This plate is the underside of a vacuum gripper that sets rows of batteries down close beside others of the same height. Above it lies a lid with six vacuum chambers, held by fourteen M6 screws at x = 0, ±68, ±136 and ±204 and y = ±104 from the plate's middle; below it a foam pad of 428 × 212 mm is glued on, with sixty cells in twelve columns 34 mm apart and five rows 39 mm apart, and every cell needs its own bought shut-off valve, with an M10 × 1 thread 10 mm long, screwed in from above. The vacuum is −75 kPa, the pull up to 3.8 kN, and a thin strip is screwed along the front edge. Air must not leak past any screw. One per gripper, 1,500 a year.

Sixty threads and a flat face on both sides call for solid plate, and the wrist's payload calls for aluminium, so I saw it from 6061-T6 strip, 460 × 240 × 25 mm, then drill, tap and anodise it.

Each cell has an M10 × 1 thread 12 mm deep for its valve, and a 7 mm port goes on through to the foam. The fourteen M6 threads are 16 mm deep. Even with the drill's run-out they end about 6 mm above the underside, so no screw opens a leak into the foam. That is what the 25 mm are for.

The ends are sawn at 30° and the rear edge has a 14 mm bevel. The underside shrinks to 431 × 226 mm, just enough for the foam, and the sloping edges slide off a neighbouring row instead of catching on it. Six M4 threads in the front edge take the strip.

The part in CadQuery (millimetres):

```python
"""Suction plate."""

from math import radians, tan

import cadquery as cq

PITCH = {3: 0.5, 4: 0.7, 5: 0.8, 6: 1, 8: 1.25, 10: 1.5, 12: 1.75, 16: 2, 20: 2.5, 24: 3}


def drilling(d, depth, pitch):
    """The drill's diameter, and how deep that diameter goes."""
    return round(d - pitch + 0.01, 1), depth + 2 * pitch


def tapped(plane, points, d, depth, pitch=None):
    """The tapped holes that go down from points on a workplane."""
    drill, deep = drilling(d, depth, pitch or PITCH[d])
    point = drill / 2 * tan(radians(20))
    profile = [(0, -deep - point), (drill / 2, -deep), (drill / 2, -depth), (d / 2, -depth), (d / 2, 0), (0, 0)]
    hole = cq.Workplane("XZ").polyline(profile).close().revolve(360, (0, 0), (0, 1)).val()
    return plane.pushPoints(points).eachpoint(lambda loc: hole.moved(loc), True)


PAD_X = 230
PAD_Y = 120
VALVE_PLATE_T = 25
CELL_X, CELL_Y = 34, 39
ZONES = [2 * CELL_X * (k - 2.5) for k in range(6)]  # each has its chamber, ejector, regulator and vacuum switch
SUCTION_HOLES = [(x + s * CELL_X / 2, CELL_Y * j) for x in ZONES for s in (-1, 1) for j in range(-2, 3)]
LID_RIM_SCREWS = [(2 * CELL_X * k, s * (PAD_Y - 16)) for s in (-1, 1) for k in range(-3, 4)]
PAD_BEVEL, PAD_END_ANGLE = 14, 30  # along its rear edge, and at its sawn ends
PAD_SECTION = [(-PAD_Y, 0), (PAD_Y - PAD_BEVEL, 0), (PAD_Y, PAD_BEVEL), (PAD_Y, VALVE_PLATE_T), (-PAD_Y, VALVE_PLATE_T)]
STRIP_HOLES = [(s * x, z) for s in (-1, 1) for x, z in ((216, 18), (122, 18), (198, 7))]

top = cq.Workplane("XY", origin=(0, 0, VALVE_PLATE_T))
front = cq.Workplane("XZ", origin=(0, -PAD_Y, 0))

foot = PAD_X - VALVE_PLATE_T * tan(radians(PAD_END_ANGLE))
ends = (
    cq.Workplane("XZ")
    .polyline([(-foot, 0), (foot, 0), (PAD_X, VALVE_PLATE_T), (-PAD_X, VALVE_PLATE_T)])
    .close()
    .extrude(PAD_Y, both=True)
)
plate = (
    cq.Workplane("YZ")
    .polyline(PAD_SECTION)
    .close()
    .extrude(PAD_X, both=True)
    .intersect(ends)
    .cut(tapped(top, SUCTION_HOLES, 10, 12, 1))  # valves
    .copyWorkplane(top)
    .pushPoints(SUCTION_HOLES)
    .hole(7)  # ports
    .cut(tapped(top, LID_RIM_SCREWS, 6, 16))  # rim screws
    .cut(tapped(front, STRIP_HOLES, 4, 8))  # front strip
)

result = plate
```
